We need the shaft that takes a helicopter's tail drive from its main gear: up to 1.9 kW at 4,940 rpm. Heights are from the underside of its lower bearing.

- Bearings: two 6001 (12 x 28 x 8), at 0 to 8 and at 46 to 54. The upper one's housing lifts off it for service.
- Main gear: nitrided steel, 84 spur teeth of module 2, 20 degrees, from 10.5 to 30.5. Its axis is 101 mm away.
- Belt pulley: bore 12, from 57.5 to 84.5, with an M4 set screw at 80.5. The belt's middle is at 67, and its two runs pull about 510 N together.

The teeth dip in gear oil at up to 90 °C. The main gear is costly, so wear should be low on both. 40 a year.

Centres of 101 mm and 84 teeth leave 17 teeth, the fewest that a 20 degree hob cuts without undercutting. The tooth load is small: 1.9 kW at 4,940 rpm is 3.7 N m, or 220 N at the 17 mm pitch radius. Life and wear decide, so I take 16MnCr5, hobbed and case-hardened. Shaft and teeth are one piece, which saves a key and the run-out of one more fit.

The teeth run from 10 to 32, past both edges of the main gear, so small errors in height don't matter.

Between the bearings the shaft is 16 mm, which gives each a shoulder. Both journals are ground 0.01 mm over 12. The belt pulls 17 mm beyond the upper bearing's middle: 510 x 17 = 8.7 N m, or about 58 MPa at the 11.5 mm relief groove. Those grooves give the grinding wheel room to run out.

A flat 1 mm deep on the top 8 mm takes the pulley's set screw.

The model, in build123d:

```python
"""Take-off pinion."""

import math
from build123d import *

BEARINGS = {"6005": (25, 47, 12), "6001": (12, 28, 8), "6901": (12, 24, 6), "6800": (10, 19, 5), "6802": (15, 24, 5),
            "6808": (40, 52, 7), "6903": (17, 30, 7), "688": (8, 16, 5), "MR148": (8, 14, 4), "MR95": (5, 9, 3)}  # bore, outside, width
OIL_SEAL = (20, 30, 5)
LEAD_IN = 0.4
TIGHT = 0.01
LOWER_Z = 476
UPPER_Z = 524
DECK_T = 10
MODULE = 2
TAKE_OFF_TEETH = 17
BACKLASH = 0.1
SEAL_NOSE = (18.5, 2)
PINION_SHOULDER = 16
PINION_SPAN = (488, 510)
PULLEY_FLANGE, PULLEY_HUB = 1.5, 8
RACE_D = 16
MAST_FOOT = 478
BOOM_Z = 545
TAIL_BELT_W = 15
ON = (Align.CENTER, Align.CENTER, Align.MIN)
Z = Vector(0, 0, 1)
SIDES = (-1, 1)  # right, left


def polar(radius, angle, z=0):
    return Vector(radius * math.cos(math.radians(angle)), radius * math.sin(math.radians(angle)), z)


def block(xs, ys, zs, mode=Mode.ADD):
    with Locations((sum(xs) / 2, sum(ys) / 2, sum(zs) / 2)):
        Box(abs(xs[1] - xs[0]), abs(ys[1] - ys[0]), abs(zs[1] - zs[0]), mode=mode)


def outline(points, radius=0):
    """A polygon with rounded corners; a third number at a point is that corner's own radius."""
    turn = sum(a[0] * b[1] - b[0] * a[1] for a, b in zip(points, points[1:] + points[:1]))
    with BuildSketch() as sketch:
        Polygon(*[p[:2] for p in (points if turn > 0 else points[::-1])], align=None)
        for p in points:
            if r := p[2] if len(p) > 2 else radius:
                fillet(sketch.vertices().sort_by_distance((p[0], p[1], 0))[0], r)
    return sketch.sketch


def profile(start, outside, inside=(), edge=LEAD_IN):
    """Radius and z round a turned piece, from its first face. outside, inside: steps (diameter, up to), or (diameter, up to, diameter there) for a cone."""
    runs = []
    for steps in (outside, inside or [(0, outside[-1][1])]):
        z, run = start, []
        for d, to, *end in steps:
            run += [(d / 2, z), ((end[0] if end else d) / 2, to)]
            z = to
        runs.append([p for k, p in enumerate(run) if k == 0 or p != run[k - 1]])
    ring, points = [Vector(p) for p in runs[0] + runs[1][::-1]], []
    for before, p, after in zip(ring[-1:] + ring, ring, ring[1:] + ring[:1]):
        a, b = p - before, after - p
        open_edge = (p.X, p.Y) in runs[0] or p.X >= 3 and p.Y in (start, outside[-1][1])
        square = open_edge and a.normalized().cross(b.normalized()).Z > 0.99 and min(a.length, b.length) > 2.4 * edge > 0
        points += [p - a.normalized() * edge, p + b.normalized() * edge] if square else [p]
    return [(p.X, p.Y - start) for p in points]


def turned(points, plane=Plane.XZ, axis=Axis.Z):
    revolve(plane * outline(points), axis)


def turned_piece(points):
    with BuildPart() as piece:
        turned(points)
    return piece.part


def gear_outline(teeth):
    """Involute spur teeth of 20 deg, one on +x."""
    pitch = MODULE * teeth / 2
    base, tip, root = pitch * math.cos(math.radians(20)), pitch + MODULE, pitch - 1.25 * MODULE
    involute = lambda r: math.tan(a := math.acos(min(base / r, 1))) - a
    half = lambda r: math.degrees((math.pi * MODULE / 2 - BACKLASH) / (2 * pitch) + involute(pitch) - involute(r))
    low, edges = max(base, root), []
    for k in range(teeth):
        at = lambda r, side, step=0: polar(r, 360 * (k + step) / teeth + side * half(r))
        radii = (low, (low + tip) / 2, tip)
        edges += [Edge.make_three_point_arc(*[at(r, side) for r in radii]) for side in SIDES]
        edges += [Edge.make_line(at(tip, -1), at(tip, 1)), Edge.make_line(at(root, 1), at(root, -1, 1))]
        edges += [Edge.make_line(at(root, side), at(low, side)) for side in SIDES if low > root]
    return Face(Wire(edges))


SHAFT_D = BEARINGS["6001"][0]
TAKE_OFF_TOP = BOOM_Z + TAIL_BELT_W / 2 + 0.5 + PULLEY_FLANGE + PULLEY_HUB
RELIEF_DEEP, RELIEF_W = 0.25, 1  # round grooves at the shoulders, for the quench and the grinding wheel
SEAL_Z = LOWER_Z + DECK_T - OIL_SEAL[2]
RACE_TOP = SEAL_Z - BEARINGS["6903"][2]
TAKE_OFF_SHAFT = (TAKE_OFF_TEETH, SHAFT_D, LOWER_Z + DECK_T, MAST_FOOT, TAKE_OFF_TOP)


def reliefs(journal, shoulder, foot):
    """Diameter and height of the groove at each shoulder."""
    return [(journal - 2 * RELIEF_DEEP, shoulder - RELIEF_W / 2 - foot), (SHAFT_D - 2 * RELIEF_DEEP, UPPER_Z + RELIEF_W / 2 - foot)]


def pinion_blank(teeth, journal, shoulder, foot, top, stock=0):
    """stock is left on the journals for grinding. A lower journal thicker than RACE_D brings a clutch race and an oil seal's collar with it; this shaft has neither."""
    (low, high), seat, neck = PINION_SPAN, journal + TIGHT + stock, PINION_SHOULDER
    race, collar = [], [(neck, low - 1), (neck, low, neck + 2)]
    if journal > RACE_D:
        (nose, lead), track = SEAL_NOSE, OIL_SEAL[0] + stock
        race = [(RACE_D + stock, RACE_TOP), (RACE_D + stock, RACE_TOP + 1, seat)]
        collar = [(nose + stock, shoulder + lead, track), (track, low - 1 + stock / 2), (track, low, OIL_SEAL[0] + 2)]
    return profile(foot, [*race, (seat, shoulder), *collar, (MODULE * (teeth + 2), high), (neck + 2, high + 1, neck), (neck, UPPER_Z), (SHAFT_D + TIGHT + stock, top)], edge=0.3)


def pinion(teeth, journal, shoulder, foot, top):
    blank = turned_piece(pinion_blank(teeth, journal, shoulder, foot, top))
    with BuildPart() as shaft:
        extrude(Pos(0, 0, PINION_SPAN[0] - foot) * gear_outline(teeth), PINION_SPAN[1] - PINION_SPAN[0], dir=Z)
        Cylinder(journal / 2 + 4, top - foot, align=ON)
        add(blank, mode=Mode.INTERSECT)
        with BuildSketch(Plane.XZ):
            with Locations(*[(d / 2 + 2, z) for d, z in reliefs(journal, shoulder, foot)]):
                SlotOverall(4, RELIEF_W)
        revolve(axis=Axis.Z, mode=Mode.SUBTRACT)
    return shaft.part


blank, length = pinion(*TAKE_OFF_SHAFT), TAKE_OFF_TOP - MAST_FOOT
with BuildPart() as shaft:
    add(blank)
    block((SHAFT_D / 2 - 1, SHAFT_D), (-6, 6), (length - PULLEY_HUB, length), Mode.SUBTRACT)

result = shaft.part
```
